- Guards one end of a clamp pawl that lies parked on a load port's stage, so that a carrier set down askew doesn't strike it from the side.
- Datum: the pawl's turning axis and the stage's top.
- Parked, the pawl reaches 14 mm to each side. It is 9 mm high at its tips and 12 mm in the middle. It turns only after rising 12 mm.
- The cassette adapter above has a slot reaching 26 mm to each side of the axis. A ledge in that slot ends 10 mm in front of the axis.
- The stage is a 12 mm aluminium plate. Another plate bolts flat against its underside.
- Load: 90 N sideways at the top, from a full box.
- Wiped with isopropanol; 600 a year.

A plain block does this job: 9 × 16 × 10 mm, milled from 304 stainless, which takes knocks and wiping without a coating.

Its 10 mm height puts it 1 mm above the pawl's tips, so a carrier's edge that comes from the side at the tips' height meets the block first. Standing 19.5 mm off the axis, it leaves 1 mm to the pawl and 2 mm to the side of the adapter's slot. Its 16 mm length, centred on the axis, ends 2 mm short of the ledge.

Two M3 threads, 8 mm apart, enter from below, so the top has no holes to collect dirt. The screws' heads can be sunk in the stage. A 90 N knock at the top tips the block over its 4.5 mm half width: 90 × 10 / 4.5 = 200 N, shared by two screws. The top edges are broken by 0.4 mm.

The model, in build123d:

```python
"""Clamp cheek. The origin is the middle of its underside, on the stage's top, 19.5 mm to the side of the pawl's axis; x runs along the parked pawl."""

import math
from itertools import product as every
from typing import NamedTuple
from build123d import *

UP, DOWN, FRONT, REAR, LEFT, RIGHT = (Vector(v) for v in ((0, 0, 1), (0, 0, -1), (0, -1, 0), (0, 1, 0), (-1, 0, 0), (1, 0, 0)))
ZERO = Vector(0, 0, 0)
LOW, HIGH = (Align.CENTER, Align.CENTER, Align.MIN), (Align.CENTER, Align.CENTER, Align.MAX)
CUT = Mode.SUBTRACT
PITCH = {2.5: 0.45, 3: 0.5, 4: 0.7, 5: 0.8, 6: 1, 8: 1.25, 12: 1.75}
CLEAR = {2.5: 2.9, 3: 3.4, 4: 4.5, 5: 5.5, 6: 6.6, 8: 9}
COUNTERBORE = {3: 6.5, 4: 8, 5: 10, 6: 11, 8: 15}
FLAT_HEAD = 2.24  # ISO 10642: head diameter over thread diameter


def both(half, middle=0):
    return (middle - half, middle + half)


def spots(x, y, z):
    """Every point that these coordinates give; each is one number or several."""
    return [Vector(p) for p in every(*[v if isinstance(v, tuple) else (v,) for v in (x, y, z)])]


def on(points, way=UP, along=None, at=ZERO):
    """A place at each point, with its z along way and its x along along; at is the datum of the points."""
    along = along or (REAR if abs(way.X) > 0.99 else RIGHT - way * way.X)
    return [Plane(at + p, x_dir=along, z_dir=way).location for p in points]


def bore(points, way, d, depth, at=ZERO):
    """Holes into a face that looks along way."""
    with Locations(*on(points, way, at=at)):
        Cylinder(d / 2, depth, align=HIGH, mode=CUT)


def blind_thread(points, way, m, depth, at=ZERO):
    """Tapped holes, drilled three pitches deeper than their thread."""
    bore(points, way, m, depth, at)
    bore(points, way, round(m - PITCH[m], 1), depth + 3 * PITCH[m], at)


class Screws(NamedTuple):
    """A pattern of screws. The points lie in the joint face, way points to the heads, grip is what they clamp, sink the counterbore."""

    kind: str
    m: float
    length: float
    points: list
    way: Vector
    grip: float
    sink: float = 0

    def heads(self, sunk=0):
        return [p + self.way * (self.grip - sunk) for p in self.points]

    def clear(self, at=ZERO):
        bore(self.heads(), self.way, CLEAR[self.m], self.grip, at)
        if self.sink:
            bore(self.heads(), self.way, COUNTERBORE[self.m], self.sink, at)
        if self.kind == "Flat":
            with Locations(*on(self.heads(), self.way, at=at)):
                Cone(self.m / 2, FLAT_HEAD * self.m / 2, (FLAT_HEAD - 1) * self.m / 2, align=HIGH, mode=CUT)

    def tap(self, at=ZERO, through=0):
        if through:
            bore(self.points, self.way, self.m, through, at)
        else:
            blind_thread(self.points, self.way, self.m, math.ceil(2 * (self.length - self.grip + self.sink + 1.5 * PITCH[self.m])) / 2, at)


STAGE_EDGE = 0.4
STAGE_T = 12
CHEEK = (9, 16, 10)
CHEEK_SCREWS = Screws("Cap", 3, 12, spots(0, both(4), 0), DOWN, STAGE_T, 4.5)

with BuildPart() as cheek:
    Box(*CHEEK, align=LOW)
    chamfer(cheek.edges().group_by(Axis.Z)[-1], STAGE_EDGE)
    CHEEK_SCREWS.tap()

result = cheek.part
```
